- An avionics tray slides into a drone's nose from the front. This part guides and holds its starboard edge.
- Datum: nose mounting face and body axis; y aft, z up, x to port.
- Tray: 1 mm sheet with its middle at z = -21.5 and its edge at x = -50, reaching aft to y = 264. The units on it reach out to x = -39, and slide in with it. A lip bent up at its front has its aft face at y = 29 and a 3.4 mm screw hole at x = -44, z = -13.
- Body shell: inside radius 86.9.
- A frame from y = 186 to 190 can be notched for this part. The next frame's front face, at y = 268, closes the way.
- Tray and contents weigh about 0.4 kg, half of it on this side: 8 g aft at launch, 5 g forward when the parachute opens, 7 g down at landing.
- The tray comes out for service.
- Yearly need: 150.

At launch the tray is thrown aft with 0.2 x 8 x 9.81 = 16 N on this side. I let its lip bear on the rail's front end, so the screw only takes the 10 N forward when the parachute opens.

The rail combines a long groove, a slanting foot that follows the round shell, and a screw boss. Printing it in PA12 makes all that in one piece without tooling. The section is 6 x 7 mm. The groove is 1.5 mm high and 3.3 mm deep, which gives the sheet 0.25 mm above and below, and widens to 4 mm at the mouth to clear the tray's bend.

The foot is bonded to the shell at the front, and the rail to the notched frame. Over the 153 mm between them, 9 N at landing bends the section to about 3.5 MPa. The aft end stops 1.1 mm short of the next frame, and still carries the whole tray. A print 238 mm long scatters by about 0.3%, or 0.7 mm: with a gap of only 0.1 mm, a long rail would meet the frame and its front end would stand up to 0.6 mm too far forward. The boss has a 4 mm hole, 7 mm deep, for an M3 insert.

CAD program (CadQuery, mm):

```python
"""Starboard rail."""

import cadquery as cq

RAIL_GAP = 1.1  # behind the rail, so that a long print doesn't meet the frame
FRAME_T = 4
BODY_R, SHELL = 88, 1.1
LINING = SHELL + 0.15
MAIN_FRAME_Y = 272
TRAY_W = 100
TRAY_T = 1
TRAY_Y = (28, 264)
TRAY_Z = -21
TRAY_SCREW = (44, -13)


def station(y, x=0, z=0):
    """A place on a cross-section of the body: x to port, y up, z forward."""
    return cq.Workplane("XZ", origin=(x, y, z))


RAIL_X, RAIL_H = (TRAY_W / 2 - 3, TRAY_W / 2 + 3), 7
TRAY_MID = TRAY_Z - TRAY_T / 2
TRAY_FRONT = TRAY_Y[0] + TRAY_T  # the lip's aft face, which lies on the rails' ends


def make_port_rail():
    length = MAIN_FRAME_Y - FRAME_T - RAIL_GAP - TRAY_FRONT
    rail = (
        station(TRAY_FRONT)
        .moveTo(sum(RAIL_X) / 2, TRAY_MID)
        .rect(RAIL_X[1] - RAIL_X[0], RAIL_H)
        .extrude(-length)
    )
    foot = (  # foot on the lower shell
        station(TRAY_FRONT)
        .polyline([
            (RAIL_X[1] - 1, TRAY_MID - 3),
            (BODY_R, TRAY_MID - 18),
            (BODY_R, TRAY_MID - 6),
            (RAIL_X[1] - 1, TRAY_MID + 3),
        ])
        .close()
        .extrude(-4)
    )
    screw_block = (
        station(TRAY_FRONT)
        .moveTo(TRAY_SCREW[0] - 4, TRAY_SCREW[1] + 4 - 10)
        .rect(RAIL_X[1] - TRAY_SCREW[0] + 4, 10, centered=False)
        .extrude(-8)
    )
    hull = station(0).circle(BODY_R - LINING).extrude(-MAIN_FRAME_Y)
    tray = cq.Workplane(origin=(0, TRAY_FRONT, TRAY_MID))
    return (
        rail.union(foot)
        .union(screw_block)
        .intersect(hull)
        .cut(tray.box(TRAY_W + 0.6, 2 * length + 2, TRAY_T + 0.5))
        .cut(tray.box(TRAY_W + 0.6, 3, 4))  # lead-in, and room for the tray's bend
        .cut(station(TRAY_FRONT, *TRAY_SCREW).circle(2).extrude(-7))
    )


result = make_port_rail().mirror("YZ")
```
